Four of these frame a HEPA panel that must measure 1170 x 1170 x 70 outside. Inside are two pleated packs, 50 high, whose edges stop 4 short of the frame and are sealed with liquid resin poured 9 deep. A wire mesh 1145 square and 0.6 thick is bonded inside each face. Corner angles, 2 thick with legs of 40, join neighbouring sides. Foam 10 wide sits on the top face, 2 in from the edge; the lower face rests 12.5 deep on ceiling bars. On a test stand a side is held only at its ends and carries 0.21 N/mm, and to keep the foam tight it may sag 1 mm at most. Clean air passes it, so nothing may flake. 8,000 a year.

The same section all round, without a seam, calls for an extrusion: aluminium 6063, left bare so that no coating can flake, and sawn to 45° mitres at 1170 long.

It is a channel opening inward, 70 high and 20 wide with 1.5 walls. Turned open side up, it is its own trough for the resin. The flanges lap the mesh by 7.5 and give foam and ceiling bars a flat face.

Two small ribs leave a 2.2 slot behind them for the 2 mm corner angles, so the frame stands square before the resin sets.

Over a 1170 span the section, about 114,000 mm⁴, sags 5 x 0.21 x 1170⁴ / (384 x 69,000 x 114,000) = 0.65 mm, inside the 1 allowed.

CAD program (build123d, mm):

```python
"""HEPA rail."""

from build123d import *

FILTER, FILTER_H = 1170, 70
RAIL_W, RAIL_WALL, RAIL_RIB = 20, 1.5, 2
KEY_T = 2
KEY_PLAY = 0.2


def filter_section():
    """A channel that opens inward and takes the potting; two ribs hold the keys."""
    t, rib = RAIL_WALL, RAIL_WALL + KEY_T + KEY_PLAY
    half = [(0, 0), (RAIL_W, 0), (RAIL_W, t), (rib + t, t), (rib + t, t + RAIL_RIB), (rib, t + RAIL_RIB), (rib, t), (t, t)]
    return half + [(y, FILTER_H - z) for y, z in reversed(half)]


outline = filter_section()
length = FILTER

with BuildPart() as rail:
    with BuildSketch(Plane.YZ):
        Polygon(*outline, align=None)
    extrude(amount=length / 2, both=True)
    for end in (-1, 1):
        split(bisect_by=Plane((end * length / 2, 0, 0), z_dir=(-end, -1, 0)))

result = rail.part
```
